- Ends the swing of a robot's turret on its base, and is the cheap part that gives way in a runaway.
- Datum: the base's top face, 121 mm from the turning axis. The cast-iron boss there is 40 mm across and 45 deep.
- A turret web 19 mm thick strikes from the side, from 25 mm above the face upward. Travel of ±170° must remain, with a 2 mm rubber ring round the part.
- The turret passes 43 mm above the face; at zero, 110 mm is free for changing the part.
- Runaway: 440 J. The drive alone can push with 10 kN. Keep the force on the web below 22 kN.
- 3,000 a year.

The part should bend, not snap, and cap the force while it does. That calls for soft mild steel, turned from S235 bar and left unhardened, then blackened.

At 17.96 mm across, the plastic modulus is 17.96³ / 6 = 965 mm³. With S235's tensile strength of 360 to 510 MPa it bends at 350 to 490 N m, or 14 to 20 kN at 25 mm. That stays under 22 kN. 440 J then takes 51 to 72° of bend, with the drive's power off. If the drive still pushes with 10 kN, it uses up 250 N m of the pin's strength, and even the strongest bar needs over 100°, which the pin cannot give. So the motor's power must be cut before the web strikes. An overspeed trip alone won't do that, as the turret can strike at its normal top speed of 210°/s. The cabinet's designer is therefore asked for a trip that watches speed and angle together, and acts as soon as the turret is too fast to stop by 170°. It must cut the motor's current within 0.05 s. Until then a runaway drive still pushes: its 10 kN, 121 mm from the axis, can add 53°/s, which turns 440 J at 210°/s into 690 J. So the trip also acts above 210°/s anywhere and above 155°/s past 130°, and shuts the motor's brake within 0.1 s. A turret that trips at 155°/s or less brings 430 J at most, push and all, even if it strikes before the cut. From 210°/s at 130° it covers 25° before the brake bites. In the 15° left, the brake's 12 N m, through gears of 115:1, take out 360 J and leave 330 J for the pin.

Two weak spots need a test. At the minimum yield of 225 MPa it bends at 8.7 kN, so the drive alone may leave a set. Past about 65° the web may ride over it. A pin of 360 MPa has taken only about 390 J by then, so the bar is ordered with a certificate for 410 to 510 MPa. Such a pin bends at 400 to 490 N m, or 16 to 20 kN, and needs 64° at most.

The length is 76 mm: 36 in the boss, two diameters deep, and 40 above, 3 below the turret. It is a plain cylinder, bonded into an 18 mm socket, and lifts out at zero. With its rubber it is 22 mm across, which leaves ±170°.

The model below gives the pin's shape, with the bar's strength in a comment. The trip belongs to the cabinet, and the pin relies on it.

The part in build123d (millimetres):

```python
"""J1 stop pin."""

import math
from collections import namedtuple
from build123d import *

LEAD_IN = 0.5
BOND_GAP = 0.04  # in round seats that take retaining compound
Turned = namedtuple("Turned", "outside inside", defaults=[()])  # steps along z: (diameter, from, to)


def corners(outline):
    """Each corner of an outline with its radius and the directions in and out."""
    points = [Vector(*p[:2]) for p in outline]
    for k, p in enumerate(points):
        yield p, (*outline[k], 0)[2], (p - points[k - 1]).normalized(), (points[(k + 1) % len(points)] - p).normalized()


def profile(outline):
    """A sketch face from corners (a, b) or (a, b, radius)."""
    ends, edges = [], []
    for p, r, before, after in corners(outline):
        half = math.acos(max(-1, min(1, before.dot(after)))) / 2
        ends.append((p - before * r * math.tan(half), p + after * r * math.tan(half)))
        middle = p + (after - before).normalized() * r * (1 / math.cos(half) - 1) if r else None
        edges.append([Edge.make_three_point_arc(ends[-1][0], middle, ends[-1][1])] if r else [])
    for k, (_, leave) in enumerate(ends):
        reach = ends[(k + 1) % len(ends)][0]
        edges[k] += [Edge.make_line(leave, reach)] if (reach - leave).length > 1e-6 else []
    return Face(Wire(sum(edges, [])))


def revolved(outline):
    return Solid.revolve(Plane.XZ * profile(outline), 360, Axis.Z)


def half_section(shape):
    """Radius and z round a turned piece, with a lead-in chamfer on each outside corner."""
    outside = [(d / 2, z) for d, *span in shape.outside for z in span]
    inside = [(d / 2, z) for d, *span in shape.inside for z in span] or [(0, outside[0][1]), (0, outside[-1][1])]
    plain, section = outside + inside[::-1], []
    for k, (p, _, before, after) in enumerate(corners(plain)):
        room = min(math.dist(plain[k], plain[k - 1]), math.dist(plain[k], plain[(k + 1) % len(plain)]))
        c = LEAD_IN if room >= 2 else 0.3
        broken = p.X > 0 and room >= 1 and before.cross(after).Z > 0.5
        section += [(q.X, q.Y) for q in ((p - before * c, p + after * c) if broken else (p,))]
    return section


def turned(shape):
    return revolved(half_section(shape))


PIN_D = 18
PIN_SUNK = 36
PIN_PROUD = 40
J1_STOP_PIN = Turned([(PIN_D - BOND_GAP, -PIN_SUNK, PIN_PROUD)])  # S235 bar with a certificate for 410 to 510 MPa; over a softer pin the web may ride

with BuildPart() as pin:
    add(turned(J1_STOP_PIN))

result = pin.part
```
